The moving half of a drone arm's hinge joins a carbon tube with a glass inner ply, 40 mm outside and 36 mm inside, to a fixed half. Measure x outward from the split between the halves, on the arm's axis. The fixed half has a flat face at x = 0 and a 14 mm thick tongue, drilled for a 6 mm upright pin 17.5 mm to one side of the axis; the tongue's back is 24.3 mm from the axis, and its nose reaches x = 6. Above and below the tongue, from 8 mm off the axis outward on the pin's side, the face is cut back to x = -10.5. The arm must fold 93° and stop there. A locking sleeve bears on a 15° cone that narrows from 51 mm diameter at x = 11 to 45.6 mm at x = 21, where the tube begins. Two level cross bolts in 6 mm nylon guards pass through the axis, square to it, at x = 76.5 and 103.5. Two 5.5 mm leads and a 3 mm one run through the middle, and cross the hinge in one braided sleeve. The rotor lifts 200 N at x = 505. 300 a year, outdoors.

Locked, the joint carries 200 N x 0.505 m = 101 N m, through the cone and the flat face and not through the pin. I turn cone, spigot and bore from 7075-T6 in one clamping, so they share an axis. The fork's ears stand 6 mm past the flat face, so that can't be turned; I mill it with the fork, square to the spigot.

The spigot is 35.7 mm in diameter, which leaves a 0.15 mm glue line in the tube, and it runs on to x = 110 so that both cross bolts pass through it. From x = 33 its bore opens to 33 mm to save weight. There, 94 N m over 1,206 mm³ is 78 MPa, even if the carbon took nothing. Wet carbon would corrode the aluminium, so the knuckle is anodised and the tube's glass ply lies between them along the spigot. The tube's cut end is bare carbon and stands against the shoulder at x = 21, so it must be sealed with epoxy, left to harden, before the tube is glued on.

The fork's gap is 14.1 mm, with ears about 5 mm thick. Its slot is 7.23 mm deep, because at that depth the rim of the floor meets the tongue's back at 93°; the stop needs no extra piece. The wire bore is 23 mm, flared at the split so that it doesn't cut the leads. On the pin's side, though, the slot cuts that flare away, and would leave a sharp edge where its floor meets the bore, just where the leads lie when the arm is folded. The braided sleeve alone shouldn't have to guard them, so I chamfer that edge by 0.5 mm between the ears.

The model, in CadQuery:

```python
"""Nose knuckle."""

import math
import cadquery as cq

LEAD_IN = 0.5
TUBE_BORE = 36
FLANGE_D = 60
WIRE_BORE, WIRE_FLARE, KNUCKLE_D, KNUCKLE_L, KNUCKLE_BORE = 23, 1, 51, 21, 31
SPIGOT_END, SPIGOT_BORE, GLUE_LINE = 110, 33, 0.15
CONE_X, CONE_ANGLE = 11, 15  # the sleeve wedges on this cone and bridges the split without play
PIN_Y = 17.5
PIN_D = 6
LUG = 6
LUG_CHAMFER = 3.5
FORK_GAP = 14.1
SLOT_CHAMFER = 0.5  # where the slot's floor meets the wire bore, so that it doesn't cut the leads
EAR_H = 24
TONGUE_BACK, FLAT_Y, FLAT_R = 24.3, 10.5, 3.2
NOSE_FOLD = 93
SLEEVE_END = 39.5
RING_BOLTS = (7, 34)
RING_X = SLEEVE_END + 30
BOLT_GUARD = (6, 3.2, 39)  # a nylon tube keeps each cross bolt from the leads and the carbon


def sin(a):
    return math.sin(math.radians(a))


def cos(a):
    return math.cos(math.radians(a))


def tan(a):
    return math.tan(math.radians(a))


ALONG_X = cq.Plane(origin=(0, 0, 0), xDir=(0, 1, 0), normal=(0, 0, -1))  # for pieces turned about X


def turned(outside, inside=None):
    """A piece turned about X, from its outside and its bore as (radius, position)."""
    inside = inside or [(0, outside[0][1]), (0, outside[-1][1])]
    return cq.Workplane(ALONG_X).polyline(outside + inside[::-1]).close().revolve(360, (0, 0), (0, 1))


WIRE_MOUTH = WIRE_BORE / 2 + WIRE_FLARE


def beside_lug(way, height):
    """All that lies beyond the split, but for a hinge lug of that height with its two chamfers."""
    flat = LUG - LUG_CHAMFER
    outline = [(0, -LUG), (flat, -LUG), (LUG, -flat), (LUG, flat), (0, LUG + flat)]
    lug = (
        cq.Workplane("XY")
        .polyline([(way * x, PIN_Y + y) for x, y in outline])
        .close()
        .extrude(height / 2, both=True)
    )
    return cq.Workplane("XY").box(2 * LUG, FLANGE_D, FLANGE_D).translate((way * LUG, 0, 0)).cut(lug)


def on_cone(x):
    return KNUCKLE_D / 2 - (x - CONE_X) * tan(CONE_ANGLE), x


SPIGOT_R = TUBE_BORE / 2 - GLUE_LINE
KNUCKLE_OUT = [(KNUCKLE_D / 2, -LUG), on_cone(CONE_X), on_cone(KNUCKLE_L), (SPIGOT_R, KNUCKLE_L), (SPIGOT_R, SPIGOT_END - LEAD_IN), (SPIGOT_R - LEAD_IN, SPIGOT_END)]
KNUCKLE_IN = [(WIRE_MOUTH, -LUG), (WIRE_MOUTH, 0), (WIRE_BORE / 2, WIRE_FLARE), (WIRE_BORE / 2, CONE_X), (KNUCKLE_BORE / 2, CONE_X), (KNUCKLE_BORE / 2, KNUCKLE_L + 8),
              (SPIGOT_BORE / 2, KNUCKLE_L + 12), (SPIGOT_BORE / 2, SPIGOT_END - 0.3), (SPIGOT_BORE / 2 + 0.3, SPIGOT_END)]


def slot_depth(fold):
    """The rim of the slot's floor meets the tongue's back at that angle."""
    return round((TONGUE_BACK - PIN_Y - (KNUCKLE_D / 2 - PIN_Y) * cos(fold)) / sin(fold), 2)


def slot_chamfer(depth):
    """A cone that takes the edge off the slot's floor at the wire bore, between the ears; it runs on into the open at both ends."""
    r, c = WIRE_BORE / 2, SLOT_CHAMFER
    between_ears = cq.Workplane("XY").box(KNUCKLE_D, KNUCKLE_D, FORK_GAP, centered=(True, False, True))
    return turned([(r + 2 * c, depth - c), (r - c, depth + 2 * c)]).intersect(between_ears)


depth = slot_depth(NOSE_FOLD)

# the slot, whose floor stops the fold, and flats for the pin's drill
slot = cq.Workplane("YZ", origin=(-LUG, 0, 0)).center(PIN_Y, 0).rect(20, FORK_GAP).extrude(depth + LUG)
flats = (
    cq.Workplane("YZ", origin=(-LUG, 0, 0))
    .pushPoints([(FLAT_Y + 10, EAR_H / 2 + 10), (FLAT_Y + 10, -EAR_H / 2 - 10)])
    .rect(20, 20)
    .extrude(depth + LUG)
    .edges("|X")
    .fillet(FLAT_R)
)

pin_hole = cq.Workplane("XY").center(0, PIN_Y).circle(PIN_D / 2).extrude(EAR_H, both=True)
bolt_holes = (
    cq.Workplane("XZ")
    .pushPoints([(RING_X + x, 0) for x in RING_BOLTS])
    .circle(BOLT_GUARD[0] / 2)
    .extrude(TUBE_BORE, both=True)
)

result = (
    turned(KNUCKLE_OUT, KNUCKLE_IN)
    .cut(beside_lug(-1, EAR_H + 2))
    .cut(slot)
    .cut(flats)
    .cut(slot_chamfer(depth))
    .cut(pin_hole)
    .cut(bolt_holes)
)
```
